- Guide rollers in a fork mast cannot take side load. A sliding pad in the end of each roller's stub has to.
- Datum: the stub's end face. The stub has a bore of 19.94 mm, 7 mm deep. A shim of 20 × 28 × 1 mm goes between stub and pad to set the play.
- The roller's inner ring, 35 mm in bore, surrounds the pad up to 5 mm beyond the datum.
- The painted steel channel on which the pad slides is 6.8 mm beyond the datum. Side play should be 0.5 mm.
- Load 1.3 kN, when a pallet stands 50 mm off centre; sliding speed 50 mm/s.
- No regular greasing. 800 a year.

Acetal slides on steel without grease and turns cleanly from rod, which suits a plain round part with no mould to pay for.

The head's height follows from the gap: 6.8 mm less 0.5 mm of play and the 1 mm shim leaves 5.3 mm. Its diameter is 34 mm, because it sits partly inside the roller's 35 mm ring and must not rub there. A chamfer of 1.5 mm leads it over steps in the paint and leaves a face of 31 mm. That carries 1,300 / 755 = 1.7 MPa, which is light for acetal.

The spigot is 20 mm in diameter, a press fit of 0.06 mm in the bore, so no screw can come loose or touch the track. It is 7 mm long, of which 6 mm enters the stub past the shim. A thicker shim makes up for wear.

CAD program (CadQuery, mm):

```python
"""Thrust pad. Slides on the channel's web, and takes the side load that the roller round it cannot.
z = 0 is the head's underside, which lies on the shim, 1 mm beyond the stub's end face; z points to the channel."""

import cadquery as cq

THRUST_SHIM = (20, 28, 1)
CHANNEL_WALL = 12.7
OUTER_Y = 322
INNER_Y = 282.5
SIDE_PLAY = 0.5
TRACK_GAP = OUTER_Y - CHANNEL_WALL - INNER_Y
STUB_L = 17
STUB_COLLAR_H = 3
STUB_TOP = STUB_COLLAR_H + STUB_L
THRUST_D, THRUST_SPIGOT, THRUST_H = 34, 7, TRACK_GAP - SIDE_PLAY - STUB_TOP - THRUST_SHIM[2]  # the pad in each stub's end; its shim sets the side play


def turned(profile):
    """A profile of (radius, height) revolved about the z axis."""
    return cq.Workplane("XZ").polyline(profile).close().revolve(360, (0, 0, 0), (0, 1, 0))


def thrust_pad_profile():
    spigot, head = THRUST_SHIM[0] / 2, THRUST_D / 2
    return [(spigot - 1, -THRUST_SPIGOT), (spigot, 1 - THRUST_SPIGOT), (spigot, 0), (head, 0), (head, THRUST_H - 1.5), (head - 1.5, THRUST_H)]


pad = turned([(0, -THRUST_SPIGOT), *thrust_pad_profile(), (0, THRUST_H)])

result = pad
```
